In the small moving platform of a picking robot, the tool spindle's upper ball bearing (17 × 35 × 10) must be held down by its outer ring. Take the platform's top face as zero. The bearing's top lies 1 mm below it, inside a 44 mm bore in the platform, and the housing round the bearing ends 0.2 mm lower still. A lock nut, 28 mm across, turns with the spindle and rises 7.7 mm above the face. Six M4 screws on a 53 mm circle come down through the platform into the housing, whose body is 62 mm across. Fast strokes push the spindle up and down with about 330 N. Forty are needed a year.

The ring has to press on the bearing's outer ring alone, and harder than the 330 N that tries to lift it. It is turned from 6061 and anodised.

A spigot of 43.9 mm enters the platform's bore and reaches the bearing 1 mm down. It is 0.04 mm longer than that step, so the screws spring the ring slightly and clamp the bearing with an estimated 1 kN. Because the step varies from one platform to the next, the spigot is faced to the step as measured.

The 31 mm bore leaves, between the chamfers, a 1.4 mm land on the 35 mm outer ring and 1.5 mm of air round the lock nut. The flange is 62 mm across, like the housing, which keeps the screw heads on it, and 5 mm thick. Six plain 4.5 mm holes take the screws.

The part in CadQuery (millimetres):

```python
"""Bearing ring."""

import cadquery as cq

LEAD = 0.3  # lead-in chamfers
CLEAR = {3: 3.4, 4: 4.5, 5: 5.5, 6: 6.6, 8: 9, 12: 13.5}
HOUSING_SPIGOT = 44
HOUSING_D = 62
HOUSING_PCD = 53
RING_T, RING_BORE = 5, 31
RING_SPIGOT, RING_NIP = 1, 0.04  # faced to the measured step and so much more, it clamps the upper bearing's outer ring with about 1 kN

RING_LOW = -RING_SPIGOT - RING_NIP
SPIGOT_R = (HOUSING_SPIGOT - 0.1) / 2
RING_OUT = [
    (SPIGOT_R - LEAD, RING_LOW),
    (SPIGOT_R, RING_LOW + LEAD),
    (SPIGOT_R, 0),
    (HOUSING_D / 2 - LEAD, 0),
    (HOUSING_D / 2, LEAD),
    (HOUSING_D / 2, RING_T - LEAD),
    (HOUSING_D / 2 - LEAD, RING_T),
]
RING_IN = [
    (RING_BORE / 2 + LEAD, RING_LOW),
    (RING_BORE / 2, RING_LOW + LEAD),
    (RING_BORE / 2, RING_T - LEAD),
    (RING_BORE / 2 + LEAD, RING_T),
]

ring = (
    cq.Workplane("XZ")
    .polyline(RING_OUT + RING_IN[::-1])
    .close()
    .revolve(360, (0, 0, 0), (0, 1, 0))
    .faces(">Z")
    .workplane(origin=(0, 0, RING_T))
    .polarArray(HOUSING_PCD / 2, 30, 360, 6)
    .hole(CLEAR[4])
)

result = ring
```
